Hung from four 30 mm posts (M6), this part carries a spin coater's spindle drive; from the spindle's axis, x right, y back in mm, the posts stand at (±125, 125 and -187). It takes the spindle housing (50 spigot, four M5 at 45° on 64), a drain neck at (75, -90) (46 through, three M4 on 65), two seal posts' 8 mm ends at (0, ±48), a fan drawing air through it at (-95, 0) (M4, 105 square), a belt tensioner (M5, (134, ±9)), a trap (M4, (120 ± 10, 82)), a filter (M4, (190 ± 10, 118)), a belt guard (M4, (0 and 200, ±74)) and, at (196.5, 0), a 60 square motor from below, with plugs to y = 38, ±4 of slide in x and M5 at ±35, ±50. An off-centre mask pulls with 225 N, 118 above its top, at 8,000 rpm; 40 a year.

Everything that must stay aligned with the spindle is fixed to one flat plate. It is milled from 10 mm 6061, which is light to hang and gives M5 screws two diameters of thread without nuts.

The main field is 400 × 280 mm. Only the front posts lie beyond it, so two ears 60 mm wide reach out to them. The three inner corners at the ears' roots have a radius of 10 mm, because an end mill can't cut them sharp. The 50 mm bore, H7, centres the housing. Two 8 mm H7 holes do the same for the seal posts, so that the seal runs true to the shaft.

The motor's opening is 72 × 78 mm. In x it leaves 6 mm each side for the 4 mm of slide; in y it lets the plugs pass with 1 mm to spare. Five slots of 80 × 8 mm feed the fan.

The hung drive's first resonance is estimated near 107 Hz, or 6,400 rpm, inside the working range, so smooth running is still to be tested.

The part in OpenSCAD (millimetres):

```openscad
// Drive plate.

$fn = 96;

CLEAR_4 = 4.5;
CLEAR_6 = 6.6;
BEAM_Y = -187;
DRAIN_AT = [75, -90];
NECK_HOLE = 48;
NECK_CIRCLE = [65, 3];
PLATE_X = [-155, 245];
PLATE_D = 280;
PLATE_T = 10;
// where the posts stand: two at the back, and two in front, under a cross beam
REAR_POSTS = [for (x = [-125, 125]) [x, 125]];
FRONT_POSTS = [for (x = [-125, 125]) [x, BEAM_Y]];
PLATE_EAR = [60, 18];
EAR_ROOT_R = 10;  // an end mill can't cut these inner corners sharp
HOUSING_SPIGOT = 50;
HOUSING_CIRCLE = 64;
MOTOR_X = 196.5;
MOTOR_SQ = 60;
TENSIONER_X = 134;
TENSIONER_SCREWS = [[0, -9], [0, 9]];
MOTOR_SLOTS = [for (x = [-35, 35], y = [-50, 50]) [x, y]];
SEAL_SCREWS = [[0, -48], [0, 48]];
SEAL_DOWEL_D = 8;
TRAP_AT = [120, 82];
GAS_FILTER_AT = [190, 118];
HANGING_SCREWS = [[-10, 0], [10, 0]];
BELT_GUARD_SCREWS = [for (x = [0, 200], y = [-74, 74]) [x, y]];
FAN_X = -95;
FAN_SLOT = [80, 8];
FAN_SLOT_PITCH = 18;
FAN_SLOTS = 5;
FAN_P = 105;  // pitch of the four screw holes

function square_points(side) =
    [for (x = [-1, 1], y = [-1, 1]) [x, y] * side / 2];

function circle_points(d, count, start = 0) =
    [for (k = [0 : count - 1])
        let (a = start + 360 * k / count) d / 2 * [cos(a), sin(a)]];

module rounded_rectangle(w, d, r, at = [0, 0]) {
    translate(at)
        offset(r = r)
            square([w - 2 * r, d - 2 * r], center = true);
}

module slot(length, width) {
    hull()
        for (side = [-1, 1])
            translate([side * (length - width) / 2, 0])
                circle(d = width);
}

module holes(d, points = [[0, 0]], about = [0, 0]) {
    for (point = points)
        translate(about + point)
            circle(d = d);
}

module outline() {
    wide = PLATE_EAR[0];
    past = PLATE_EAR[1];
    rounded_rectangle(PLATE_X[1] - PLATE_X[0], PLATE_D, 10,
                      [(PLATE_X[0] + PLATE_X[1]) / 2, 0]);
    for (post = FRONT_POSTS)
        rounded_rectangle(wide, past - post[1], 10,
                          [post[0], (post[1] - past) / 2]);
}

linear_extrude(height = PLATE_T)
    difference() {
        // out and back in, which rounds only the inner corners
        offset(r = -EAR_ROOT_R)
            offset(delta = EAR_ROOT_R)
                outline();
        rounded_rectangle(MOTOR_SQ + 12, MOTOR_SQ + 18, 6, [MOTOR_X, 0]);

        // the fan draws through these slots
        for (k = [0 : FAN_SLOTS - 1])
            translate([FAN_X, (k - (FAN_SLOTS - 1) / 2) * FAN_SLOT_PITCH])
                slot(FAN_SLOT[0], FAN_SLOT[1]);

        holes(HOUSING_SPIGOT);  // H7
        holes(SEAL_DOWEL_D, SEAL_SCREWS);  // H7
        holes(NECK_HOLE, [DRAIN_AT]);
        holes(CLEAR_6, concat(REAR_POSTS, FRONT_POSTS));
        holes(CLEAR_4, HANGING_SCREWS, TRAP_AT);
        holes(CLEAR_4, HANGING_SCREWS, GAS_FILTER_AT);

        // M5
        holes(5, circle_points(HOUSING_CIRCLE, 4, 45));
        holes(5, MOTOR_SLOTS, [MOTOR_X, 0]);
        holes(5, TENSIONER_SCREWS, [TENSIONER_X, 0]);

        // M4
        holes(4, square_points(FAN_P), [FAN_X, 0]);
        holes(4, BELT_GUARD_SCREWS);
        holes(4, circle_points(NECK_CIRCLE[0], NECK_CIRCLE[1]), DRAIN_AT);
    }
```
